Each digit of a prosthetic hand has a small gear housing behind its knuckle, which needs a cover that swings with it. All sizes are from the knuckle axis, with y to the palm and z to the fingertip.

- The housing is 12.8 mm wide, reaches back to y -18.9 and runs from z -9 to the underside of a shim at z 3.7. A shaft end and nut stand out to z -11.7 at y -14.
- The knuckle rod, 12 mm long, lies on the axis, through the housing's two ears. It must not be able to wander out.
- The fixed base leaves a round recess of 5.3 mm radius beside each ear.
- The hand's shell passes at a radius of 23 mm on the digit's centreline and curves in toward both sides. The digit swings 90° under it.
- The next digit is 18.4 mm away.
- The cover sees knocks and sweat but no working load.
- It is put on from the back, once the rod is in.
- 2,500 a year.

Anything that swings under a shell should be round about the swing's axis. The cap is therefore a drum of 22 mm radius about the knuckle, 1 mm inside the shell on the centreline. Its edges are rounded with 6.6 mm to follow the shell's curve.

2,500 a year pays for a mould, and glass-filled PA6 is stiff enough at a 1 mm wall. The inside radius of 21 mm just clears the housing's rear corner and the nut. The side walls open by about 0.7° toward the palm. That is the mould's draft, and it also lets the cap slide on from the back.

Two round lobes reach forward over the ends of the knuckle rod. They stay within about 4.8 mm of the axis round the front and 5.1 mm at the root of their lower edge, so they turn freely in the base's recesses, and their inner faces keep the rod in. The top edge meets the shim at z 3.7. The cap is glued to the housing, which needs no screw boss in the narrow gap but makes removal slower.

CAD program (CadQuery, mm):

```python
"""Knuckle cap. Covers the worm housing and shuts the knuckle rod in."""

import cadquery as cq

COLLAR_Z = (4.2, 11)
SHIM_THICK = 0.5
CAP_R, CAP_WALL, CAP_HALF, CAP_CROWN = 22, 1, 7.6, 6.6
CAP_SIDE = [(-24, COLLAR_Z[0] - SHIM_THICK), (4.6, COLLAR_Z[0] - SHIM_THICK), (4.6, -3.9), (-3, -4.7), (-3.2, -14), (-1.6, -17.6), (-24, -20)]


def cap_drum(wall):
    """The cap's outside, or with wall its inside: a crowned drum about the knuckle, with draft toward the back."""
    half = CAP_HALF - wall
    sides = (
        cq.Workplane("XY")
        .polyline([(-half + 0.15, -25), (half - 0.15, -25), (half + 0.45, 25), (-half - 0.45, 25)])
        .close()
        .extrude(25, both=True)
    )
    return (
        cq.Workplane("YZ")
        .circle(CAP_R - wall)
        .extrude(9, both=True)
        .intersect(sides)
        .edges("not %LINE")
        .fillet(CAP_CROWN - wall)
    )


side = (
    cq.Workplane("YZ")
    .polyline(CAP_SIDE)
    .close()
    .extrude(9, both=True)
    .edges("|X and >Y")
    .fillet(3.6)
    .edges(cq.selectors.NearestToPointSelector((0, -3, -4.7)))
    .fillet(1)
)

cap = cap_drum(0).cut(cap_drum(CAP_WALL)).intersect(side)

result = cap
```
